- 200 a year are needed of the upper front panel of an overhead car wash, which keeps spray off the drives behind it.
- Datum: the machine's middle (x), the top edge of the panel below (z), the front faces of two screw tabs (y, rearward).
- Tabs: M6 threads at x = ±1,060, z = 62 and 192.
- End plates: inner faces at x = ±1,106. Their front edge stands at y = 3 up to z = 227, then leans back to y = 23 at z = 252.
- Above: a vent strip whose face is at y = 20 and whose lower edge is at z = 247. Water must not run in behind it.
- A photoelectric switch must see the panel at x = −1,099, z = 136 when the machine is parked.
- Loads: spray and handling by one mechanic.
- Detergent, always wet.

A panel over two metres long has to stay flat on four screws and still be light enough for one person. Galvanised sheet of 1.9 mm, laser-cut, folded and powder-coated, weighs about 9 kg here.

Stiffness comes from the long edges. The lower one turns back 20 mm at a right angle and sits on the panel below. The upper one folds at z = 220 and leans back 32 mm at 45°, between the end plates. Its lip passes 3.5 mm below the vent strip, which is 1.5 mm thick, and ends behind it at z = 252, 5 mm above the strip's lower edge. That closes the joint to spray from the front, and drips from the strip land on the slope and run off in front. A lip of 20 mm, folded at z = 232 to follow the end plates, would end some 0.6 mm in front of the strip's face, and water that runs down the strip would get in behind it. The mechanic hooks the lip in first and then swings the panel onto its tabs. Both folds have an 8 mm inside radius.

The length is 2,210 mm: the returns fit between the end plates with 1 mm at each end, and the face still reaches past the switch's line of sight. White paint gives the switch a bright target. Holes of 7 mm leave the M6 screws half a millimetre all round.

The part in OpenSCAD (millimetres):

```openscad
// Front cover. Here z = 0 lies 223 under the top edge of the panel below, and y = 0 is this cover's front face, 1.9 ahead of the tabs.

$fn = 96;

T_PANEL = 1.9;
PANEL_R = 8;
PLATE_X = 1106;
COVER_Z = [223, 475];
SHOULDER = 20;
LIP = 32;  // the upper edge leans back so far, to pass under the vent strip and end behind it
PANEL_X = PLATE_X - 1;
PANEL_SCREW_X = 1060;
TAB_PITCH = 130;
TAB_ZS = [110, 350];
eps = 0.01;

function both(size) = [-size, size];

function arc(centre, r, from, to) =
    let (n = ceil(abs(to - from) * $fn / 360))
    [for (i = [0:n]) let (a = from + (to - from) * i / n) centre + r * [cos(a), sin(a)]];

// The section of the bent sheet, y across and z up; PANEL_R is the inside radius of its bends.
module folded() {
    low = COVER_Z[0];
    high = COVER_Z[1];
    outer_r = PANEL_R + T_PANEL;
    lower_bend = [outer_r, low + outer_r];
    upper_bend = [outer_r, high - LIP - outer_r * tan(22.5)];

    polygon(concat(
        [[LIP, high]],
        arc(upper_bend, outer_r, 135, 180),
        arc(lower_bend, outer_r, 180, 270),
        [[SHOULDER, low], [SHOULDER, low + T_PANEL]],
        arc(lower_bend, PANEL_R, 270, 180),
        arc(upper_bend, PANEL_R, 180, 135),
        [[LIP + T_PANEL * cos(45), high - T_PANEL * sin(45)]]
    ));
}

module cover() {
    difference() {
        rotate([90, 0, 90])
            linear_extrude(height = 2 * PANEL_X, center = true)
                folded();

        for (x = both(PANEL_SCREW_X), z = both(TAB_PITCH / 2))
            translate([x, -eps, TAB_ZS[1] + z])
                rotate([-90, 0, 0])
                    cylinder(r = 3.5, h = T_PANEL + 2 * eps);
    }
}

cover();
```
